Each of a floor robot's two mop pads is turned by a motor with a worm. Design the worm. Measure from the point on the motor shaft nearest to the wheel's axis.

The acetal wheel has 40 straight teeth, thinned by 0.22 mm to make room for the worm's lead, module 0.7, pressure angle 20 degrees, tip diameter 29.4 mm; its axis crosses the shaft's at right angles, 17.15 mm away. One motor turn must move it by one tooth. The smooth steel shaft is 2.3 mm in diameter. A bush stands 8.4 mm to one side, behind a wall of the housing that begins at 7.4 mm; the motor's boss stands 14.5 mm to the other, and the housing's bore is 9.4 mm.

The motor runs at 7,200 rpm. A jammed pad asks 0.5 N m at the wheel, which is 36 N along the shaft and about 24 mN m of torque. The worm must not shift on the shaft. Grease lubricated; 200,000 a year.

One tooth per turn means a single start, with a lead of 3.14 x 0.7 = 2.2 mm. The centre distance leaves 2 x 17.15 - 28 = 6.3 mm for the pitch diameter, so the lead angle is 6.3 degrees. The tip is 7.7 mm and clears the housing.

Brass runs well on acetal, carries the sliding heat away and cuts freely. The worm is turned, drilled, reamed, threaded and parted off in one chucking, so that thread and bore share one axis; at 7,200 rpm a wobble would be heard.

The wheel's tip circle crosses the worm's over a length of 2 x √(14.7² - 13.3²) = 12.5 mm. A length of 14 mm covers that, and leaves 0.4 mm to the wall in front of the bush.

The bore is 0.02 mm under the shaft's size, a press fit over the full length. Between bore and thread root, 4.6 mm across, 1.2 mm of brass remains to hold the press.

The model, in build123d:

```python
"""Worm."""

import math
from build123d import *

DRAFT = 0.6
MODULE = 0.7
MOTOR_SHAFT = 2.3
WORM_D = 6.3
WORM_L = 14
AXES = {"z": (Plane.XY, 1), "x": (Plane.YZ, 1), "y": (Plane.XZ, -1)}


def tan(degrees):
    return math.tan(math.radians(degrees))


def discs(d, places=((0, 0),)):
    return [Face(Wire.make_circle(d / 2, Plane((x, y, 0)))) for x, y in places]


def outline(*corners):
    """A polygon; a corner's third number is its radius."""
    with BuildSketch() as s:
        Polygon(*(c[:2] for c in corners), align=None)
        for x, y, r in (c for c in corners if len(c) > 2 and c[2]):
            fillet(s.vertices().sort_by_distance((x, y, 0))[0], r)
    return s.sketch


def drafted(sketch, start, end, draft=DRAFT, axis="z"):
    """Extrusions along an axis that narrow from start to end by the draft (or widen, if it is negative)."""
    plane, way = AXES[axis]
    solids, height = [], abs(end - start)
    for face in (f for one in (sketch if isinstance(sketch, list) else [sketch]) for f in one.faces()):
        face, z0, z1 = face if face.normal_at().Z > 0 else -face, start * way, end * way
        if len(face.edges()) == 1:
            r = face.edge().radius
            solid = Pos(face.edge().arc_center) * (Solid.make_cone(r, r - height * tan(draft), height) if draft else Solid.make_cylinder(r, height))
        elif draft < 0:
            wide = Face(face.outer_wire().offset_2d(-height * tan(draft), kind=Kind.INTERSECTION))
            solids += drafted(wide, end, start, -draft, axis)
            continue
        else:
            solid = Solid.extrude_taper(face, (0, 0, height), draft) if draft else Solid.extrude(face, (0, 0, height))
        solids.append(plane.location * Pos(0, 0, z0) * (solid if z1 > z0 else solid.mirror(Plane.XY)))
    return solids


def pad(sketch, start, end, draft=DRAFT, axis="z"):
    add(drafted(sketch, start, end, draft, axis))


def pocket(sketch, mouth, bottom, draft=DRAFT, axis="z"):
    add(drafted(sketch, mouth, bottom, draft, axis), mode=Mode.SUBTRACT)


def holes(d, places, mouth, bottom, axis="z"):
    pocket(discs(d, places), mouth, bottom, 0, axis)


def ring(outer, bore, height):
    with BuildPart() as p:
        pad(discs(outer), 0, height, 0)
        holes(bore, [(0, 0)], 0, height)
    return p.part


WORM_LEAD, WORM_TIP, WORM_ROOT = math.pi * MODULE, WORM_D / 2 + MODULE, WORM_D / 2 - 1.2 * MODULE
WORM_GAP = WORM_LEAD / 2 - 2 * 1.2 * MODULE * tan(20)  # the groove's width at its root

flare = (WORM_TIP + 0.1 - WORM_ROOT) * tan(20)
section = outline((WORM_ROOT, -WORM_GAP / 2), (WORM_TIP + 0.1, -WORM_GAP / 2 - flare), (WORM_TIP + 0.1, WORM_GAP / 2 + flare), (WORM_ROOT, WORM_GAP / 2))
turn = Solid.sweep(Plane.XZ * section.face(), Edge.make_helix(WORM_LEAD, WORM_LEAD, WORM_D / 2), is_frenet=True)
with BuildPart() as p:
    add(Rot(0, 0, 100) * ring(2 * WORM_TIP, MOTOR_SHAFT - 0.02, WORM_L).moved(Pos(0, 0, -WORM_L / 2)))
    for k in range(-4, 4):
        add(Pos(0, 0, k * WORM_LEAD) * turn, mode=Mode.SUBTRACT)

result = p.part
```
